Fixed axle for two plastic gears in a winch servo. Heights are from the top of the gear deck.

- The gears have reamed 1.80 mm bores and turn freely, at up to 2,700 rpm, in grease.
- Lower support: a plastic boss on the 2 mm thick deck, its face at 0.65. The pin must stay fixed here.
- Upper support: a plastic boss under the cover, its face at 12.05; the cover's outside is at 15.1. The cover must lift off by hand.
- The supports' holes will be moulded to suit the pin.
- Worst load, in a gust: 112 N at height 7.0 and 47 N at 11.55, both the same way; square to these, 52 N and 22 N at the same heights, opposed.
- Damp air inside a boat.
- 30,000 a year.

The pin is 1.76 mm in diameter, which gives the gears 0.04 mm of running room. It is 15.8 mm long, from −1.5 to 14.3, so just over 2 mm sits in each support and neither end breaks through.

Between the middles of the supports, 13.6 mm apart, the forces bend it with 419 N·mm one way and 156 N·mm square to that, together 447 N·mm. The section modulus is π × 1.76³ / 32 = 0.535 mm³, so the stress is about 840 MPa. Soft stainless steel would stay bent. Hardened 420 carries it, and resists rust in damp air.

The blank is cut to length, hardened and then ground, since the fit in the gears and both supports depends on one true diameter. It has no head or groove: the lower end is pressed in, and the cover closes over the upper end. Chamfers of 0.15 mm at both ends guide it into the holes.

The model, in FreeCAD:

```python
"""Middle pin; the origin lies in its lower end, 1.5 below the top of the gear deck."""

import FreeCAD as App
import Part
from FreeCAD import Vector

RUN = 0.04  # a pin is this much under its gear's reamed bore
MIDDLE_BORE = 1.8  # of the gear
MIDDLE_PIN_D = MIDDLE_BORE - RUN
MIDDLE_PIN_L = 15.8
PIN_CHAMFER = 0.15
d = MIDDLE_PIN_D
length = MIDDLE_PIN_L

pin = Part.makeCylinder(d / 2, length)
rims = [e for e in pin.Edges if isinstance(e.Curve, Part.Circle)]
result = pin.makeChamfer(PIN_CHAMFER, rims)
Part.show(result)
```
